- Houses a spur pair in fluid grease, between a reducer inside a hull and a track sprocket's shaft.
- Datum: hull's outer face z = 0, outward positive; sprocket axis (0, 0); reducer axis (94.5, 0).
- Hull: 4 mm plate with an 81 hole, then a 10 mm pad bored 80. The reducer's pilot fills the bore's last 3.5.
- M10 threads in the pad: (75.4, -80.2), (172.6, -32.4), (127, 77.5), (19.8, 38.5). In the reducer: four on a 100 circle, one at 67.5°.
- Gears: 102 and 99 across, at z 21 to 46. The pinion's 56 hub passes toward the reducer.
- A 6007 bearing (62 × 14) at z 5 to 19 takes 2.9 kN; its outer ring must float.
- A lid closes the case at z = 48. Its bearing, at z = 100, takes 4.5 kN.
- Beyond z = 25, stay within 78 of the line between the axes.
- Up is (0.38, -0.92). Grease is serviced from behind the hull, which ends 12 short of the sprocket axis.
- 60 a year.

Bearing seat, spigot and lid face must agree, and the case must hold grease. At 60 a year I mill it from 6061-T6 plate; a casting would need a pattern and the same machining.

- **Location:** a 79.93 spigot, 8 long, passes the hull and enters the pad by 4, clear of the reducer's pilot.
- **Room:** radii of 53 and 60 clear the gear by 2 and make space for the reducer's screw heads. The 12 wall takes ten M6 lid screws and two dowels.
- **Floor:** 19 thick, so the 6007 sits inside it. The seat is 14.5 deep, which lets the bearing float.
- **Mounting:** a 12 flange with three ears, outside the grease. The other five screws pass the floor, on flat seats for bonded seals.
- **Sealing:** an O-ring groove, 126 in mean diameter, surrounds the reducer's screws.
- **Service:** two M12 × 1.5 ports for level and drain open behind the hull's tail.

CAD program (CadQuery, mm):

```python
"""Left drive case."""

import math
import cadquery as cq

PITCH = {3: 0.5, 4: 0.7, 5: 0.8, 6: 1, 8: 1.25, 10: 1.5, 12: 1.75, 16: 2}  # metric coarse
CLEAR = {3: 3.4, 4: 4.5, 5: 5.5, 6: 6.6, 8: 9, 10: 11, 12: 13.5, 16: 18}
TRACK_T = 12
TREAD_H = 9
RUN = TRACK_T + TREAD_H  # the wheels run at this height
SPROCKET_R = 80
SPROCKET = (467, RUN + SPROCKET_R)
HUB_PLAY = 0.07
GEAR_MODULE = 3
PINION_TEETH = 31
GEAR_TEETH = 32
GEAR_FACE = 25
GEAR_RISE = 22.5
GEAR_CENTRES = GEAR_MODULE * (PINION_TEETH + GEAR_TEETH) / 2
PINION = (SPROCKET[0] - GEAR_CENTRES * math.cos(math.radians(GEAR_RISE)), SPROCKET[1] + GEAR_CENTRES * math.sin(math.radians(GEAR_RISE)))
GEAR_HUB = 56
GEAR_GAP = 2
GEAR_BEARING = (35, 62, 14)
DRIVE_FLOOR, DRIVE_FLANGE, DRIVE_WALL, DRIVE_ROOM, DRIVE_SPIGOT, SCREW_SEAT = 19, 12, 12, (53, 60), 8, 7
GEAR_Z = DRIVE_FLOOR + GEAR_GAP
DRIVE_H = GEAR_Z + GEAR_FACE + GEAR_GAP
DRIVE_LID_T = 8
FLANGE_SCREWS, FLOOR_SCREW, OIL_PLUGS, DOWEL = [(428, 204), (320, 197), (320, 78)], (434, 73), [(509, 101), (485, 63)], (6, 20)  # level and drain plugs lie behind the tail
DRIVE_RING = (126, 2.7, 1.5)
REDUCER_PILOT = 80
REDUCER_PCD = 100


def polar(r, angle, about=(0, 0)):
    return about[0] + r * math.cos(math.radians(angle)), about[1] + r * math.sin(math.radians(angle))


def rotated(point, angle, about=(0, 0)):
    """The point as seen from another, turned by an angle."""
    x, y = point[0] - about[0], point[1] - about[1]
    return polar(math.hypot(x, y), math.degrees(math.atan2(y, x)) + angle)


def circle_of(d, count, start=45, about=(0, 0)):
    return [polar(d / 2, start + 360 * k / count, about) for k in range(count)]


def level(z):
    return cq.Workplane("XY", origin=(0, 0, z))


def turned(*points):
    """A round piece, through corners (diameter, z) of half its section."""
    return cq.Workplane("XZ").polyline([(d / 2, z) for d, z in points]).close().revolve(360, (0, 0, 0), (0, 1, 0))


def tapped(d, depth, places, z):
    """Blind tapped holes; the tap drill goes three pitches deeper."""
    pitch = PITCH[d]
    core, end = d - pitch, depth + 3 * pitch
    hole = turned((0, 0), (d, 0), (d, -depth), (core, -depth), (core, -end), (0, -end - 0.18 * core)).val()
    return level(z).pushPoints(places).eachpoint(lambda loc: hole.moved(loc), True)


def belt_round(wheels, out):
    """Arcs (centre, radius, from, to) of a belt that runs anticlockwise round wheels (centre, radius), so far outside them."""
    normals = []
    for (a, ra), (b, rb) in zip(wheels, wheels[1:] + wheels[:1]):
        normals.append(math.degrees(math.atan2(b[1] - a[1], b[0] - a[0]) - math.acos((ra - rb) / math.dist(a, b))))
    return [(c, r + out, n0, n0 + (n1 - n0) % 360) for (c, r), n0, n1 in zip(wheels, normals[-1:] + normals, normals)]


def belt_face(wheels, out, z=0):
    arcs = belt_round(wheels, out)
    c, r, _, b = arcs[-1]
    sketch = level(z).moveTo(*polar(r, b, c))
    for c, r, a, b in arcs:
        sketch = sketch.lineTo(*polar(r, a, c)).threePointArc(polar(r, (a + b) / 2, c), polar(r, b, c))
    return sketch.close()


REDUCER_SCREWS = circle_of(REDUCER_PCD, 4, about=PINION)
PINION_SHAFT = (GEAR_CENTRES, 0)
GEAR_ROOM = list(zip([(0, 0), PINION_SHAFT], DRIVE_ROOM))
LID_ARCS = belt_round(GEAR_ROOM, DRIVE_WALL / 2)
DRIVE_LID_SCREWS = [polar(r, a + (b - a) * k / 3, c) for c, r, a, b in LID_ARCS for k in range(4)]
DRIVE_LID_SCREWS += [polar((sum(DRIVE_ROOM) + DRIVE_WALL) / 2, a, (GEAR_CENTRES / 2, 0)) for a in LID_ARCS[0][2:]]
DRIVE_DOWELS = [polar(r, (a + b) / 2, c) for c, r, a, b in LID_ARCS]


def in_drive(points):
    """Places of the side view, as a drive case has them."""
    return [rotated(p, GEAR_RISE - 180, SPROCKET) for p in points]


(_, seat, width), floor_screws = GEAR_BEARING, in_drive(REDUCER_SCREWS + [FLOOR_SCREW])
ears, dowel, (ring, wide, deep) = [(p, 14) for p in in_drive(FLANGE_SCREWS)], DOWEL[1] - DRIVE_LID_T, DRIVE_RING

spigot = (
    cq.Workplane("XY")
    .center(*PINION_SHAFT)
    .circle((REDUCER_PILOT - HUB_PLAY) / 2)
    .extrude(-DRIVE_SPIGOT)
    .faces("<Z")
    .edges()
    .chamfer(0.5)
)
ring_groove = cq.Workplane("XY").center(*PINION_SHAFT).circle((ring + wide) / 2).circle((ring - wide) / 2).extrude(deep)
bearing_seat = turned((0, DRIVE_FLOOR), (seat + 2, DRIVE_FLOOR), (seat, DRIVE_FLOOR - 1), (seat, DRIVE_FLOOR - width - 0.5), (0, DRIVE_FLOOR - width - 0.5))  # the bearing floats

case = (
    belt_face([((0, 0), DRIVE_ROOM[0] + DRIVE_WALL), *ears], 0)
    .extrude(DRIVE_FLANGE)
    .union(belt_face(GEAR_ROOM, DRIVE_WALL).extrude(DRIVE_H))
    .cut(belt_face(GEAR_ROOM, 0, DRIVE_FLOOR).extrude(DRIVE_H))
    .union(spigot)
    .cut(ring_groove)
    .cut(bearing_seat)
)
case = case.copyWorkplane(level(DRIVE_FLOOR)).pushPoints([PINION_SHAFT]).hole(GEAR_HUB + 6)
case = case.copyWorkplane(level(DRIVE_FLOOR)).pushPoints(floor_screws).cboreHole(CLEAR[10], 17, DRIVE_FLOOR - SCREW_SEAT)
case = case.copyWorkplane(level(DRIVE_FLANGE)).pushPoints(in_drive(FLANGE_SCREWS)).hole(CLEAR[10])
case = case.copyWorkplane(level(DRIVE_FLOOR)).pushPoints(in_drive(OIL_PLUGS)).hole(12)  # M12 x 1.5
case = case.cut(tapped(6, 14, DRIVE_LID_SCREWS, DRIVE_H))
case = case.copyWorkplane(level(DRIVE_H)).pushPoints(DRIVE_DOWELS).cboreHole(DOWEL[0] - 0.3, DOWEL[0], dowel, dowel + 0.6)

result = case
```
